- Joins the two cheeks of a robot's wrist and carries the gripper.
- Datum: the cheeks' end plane; x along the wrist's axis, y across.
- Driven cheek, x 118 to 142: M6 threads at x 124 and 136, y 0 and ±27; 5 mm dowels at (130, ±9.5).
- Idle cheek, x −112 to −98: M6 at (−105, ±13.5) and (−105, ±27); dowel at (−105, 0). Both cheeks are 66 wide.
- A cable duct beyond the idle cheek ends at x −160 and needs covering. Its M12 socket, at (−134, 0), stands 6.5 mm past the datum; fingers must reach its nut.
- Cover for that access: 41 × 57 × 1.9, M4 screws at (−134 ±15, ±23.5), heads below the tool face.
- Gripper: M8 at x −84.5, −20.5, 43.5, 107.5, y ±20; 8 mm pins at (−84.5, 0), (107.5, 0). Often changed.
- Load 30 kg, up to 1.2 kN when it is swung; tipping moment 190 N m about x, all taken by the driven cheek.
- 60 a year.

Grippers are changed often, so the M8 threads are steel inserts, 14 mm long. They set the thickness at 15 mm. Bending is light: 1.2 kN midway between cheeks 235 mm apart gives 71 N m, and across two insert holes 42 × 15² / 6 = 1575 mm³ remains, so 45 MPa.

The tipping moment is the harder load. Over 54 mm between the outer screws it is 190 / 0.054 = 3.5 kN, shared by two M6 screws a side. All ten heads sink 6.3 mm, below the gripper's face.

It is milled from 6061 flat bar in two set-ups and anodised, 302 × 66 mm, so it ends flush with the driven cheek and the duct. Over the socket there is a 26 × 38 mm window in a recess 8 mm deep, which hides the cover and its screws. Pin holes are reamed through, to H7.

The model, in FreeCAD:

```python
"""Tool plate."""

import FreeCAD as App
import Part
from FreeCAD import Vector

CLEAR = {4: 4.5, 5: 5.5, 6: 6.6, 8: 9, 10: 11, 12: 13.5, 16: 17.5}
OVERRUN = 0.5  # of a tool past a through hole
DOWEL_SLIP = 0.03  # a dowel is pressed into one piece, and slips into the other
LID_GAP = 0.5
TOOL_HALF = 33
TOOL_PLATE_T = 15
TOOL_END_R = 9
TOOL_DRIVE_Z, TOOL_DRIVE_T, TOOL_IDLE_Z, TOOL_IDLE_T, DUCT_H = 118, 24, -98, 14, 48
TOOL_NEAR, TOOL_FAR = TOOL_DRIVE_Z + TOOL_DRIVE_T, TOOL_IDLE_Z - TOOL_IDLE_T - DUCT_H
TOOL_SCREW = 6
TOOL_SCREW_Y = 27
TOOL_SCREW_ROWS = 12
TOOL_SCREW_BORE = 10.4
TOOL_SCREW_SEAT = 6.3
TOOL_DOWEL = 5
TOOL_DOWEL_Y = 9.5
TOOL_INSERT_OUTER = 12
TOOL_GRID_Z, TOOL_GRID_PITCH, TOOL_GRID_Y, TOOL_GRID_PIN = 11.5, 64, 20, 8
BLANK_Z, BLANK_W, BLANK_H, BLANK_R, BLANK_DEPTH = -134, 41, 57, 4, 8
BLANK_SCREW_Z, BLANK_SCREW_Y, BLANK_SCREW = 15, 23.5, 4
BLANK_WINDOW = (26, 38)


def corners(x, y, centre=(0, 0)):
    return [(centre[0] + i * x, centre[1] + j * y) for i in (-1, 1) for j in (-1, 1)]


def upright(shape):
    """The straight edges along z."""
    return [e for e in shape.Edges if abs(e.Vertexes[0].Z - e.Vertexes[-1].Z) > 1e-3]


def oblong(w, h, r, z0, z1):
    """A block with rounded corners about the middle of the blank, from z0 to z1."""
    block = Part.makeBox(w, h, z1 - z0, Vector(BLANK_Z - w / 2, -h / 2, z0))
    return block.makeFillet(r, upright(block))


def holes(points, d, z0, z1, lead=0):
    """Tools for like holes from z0 up to their mouths at z1. lead: the chamfer at the mouth."""
    tools = []
    for x, y in points:
        tools.append(Part.makeCylinder(d / 2, z1 - z0, Vector(x, y, z0)))
        if lead:
            tools.append(Part.makeCone(d / 2, d / 2 + lead, lead, Vector(x, y, z1 - lead)))
    return tools


def drive_fixing(z):
    """Screws and dowels at the driven end of the tool plate, about the cheek's middle at z."""
    return [(z + side * TOOL_SCREW_ROWS / 2, k * TOOL_SCREW_Y) for side in (-1, 1) for k in (-1, 0, 1)], [(z, side * TOOL_DOWEL_Y) for side in (-1, 1)]


def idle_fixing(z):
    return [(z, k * TOOL_SCREW_Y) for k in (-1, -0.5, 0.5, 1)], [(z, 0)]


PLATE_SCREWS, PLATE_DOWELS = (a + b for a, b in zip(drive_fixing(TOOL_DRIVE_Z + TOOL_DRIVE_T / 2), idle_fixing(TOOL_IDLE_Z - TOOL_IDLE_T / 2)))
BLANK_SCREWS = corners(BLANK_SCREW_Z, BLANK_SCREW_Y, (BLANK_Z, 0))
TOOL_INSERTS = [(TOOL_GRID_Z + k * TOOL_GRID_PITCH, side * TOOL_GRID_Y) for k in (-1.5, -0.5, 0.5, 1.5) for side in (-1, 1)]
TOOL_PINS = [(TOOL_GRID_Z + k * TOOL_GRID_PITCH, 0) for k in (-1.5, 1.5)]

plate = Part.makeBox(TOOL_NEAR - TOOL_FAR, 2 * TOOL_HALF, TOOL_PLATE_T, Vector(TOOL_FAR, -TOOL_HALF, 0))
plate = plate.makeFillet(TOOL_END_R, [e for e in upright(plate) if e.CenterOfMass.x < 0])

# blank's pocket and media window
floor = TOOL_PLATE_T - BLANK_DEPTH
plate = plate.cut(oblong(BLANK_W + 2 * LID_GAP, BLANK_H + 2 * LID_GAP, BLANK_R + LID_GAP, floor, TOOL_PLATE_T + OVERRUN))
plate = plate.cut(oblong(*BLANK_WINDOW, BLANK_R + LID_GAP, -OVERRUN, TOOL_PLATE_T + OVERRUN))

for tools in (
    # screw heads
    holes(PLATE_SCREWS, TOOL_SCREW_BORE, TOOL_PLATE_T - TOOL_SCREW_SEAT, TOOL_PLATE_T),
    # cheek screws
    holes(PLATE_SCREWS, CLEAR[TOOL_SCREW], -OVERRUN, TOOL_PLATE_T),
    # dowels
    holes(PLATE_DOWELS, TOOL_DOWEL + DOWEL_SLIP, -OVERRUN, TOOL_PLATE_T, lead=0.3),
    # tool inserts
    holes(TOOL_INSERTS, TOOL_INSERT_OUTER, -OVERRUN, TOOL_PLATE_T),
    # tool pins
    holes(TOOL_PINS, TOOL_GRID_PIN, -OVERRUN, TOOL_PLATE_T, lead=0.5),
    # blanking screws
    holes(BLANK_SCREWS, BLANK_SCREW, -OVERRUN, floor),
):
    for tool in tools:
        plate = plate.cut(tool)

result = plate.removeSplitter()
Part.show(result)
```
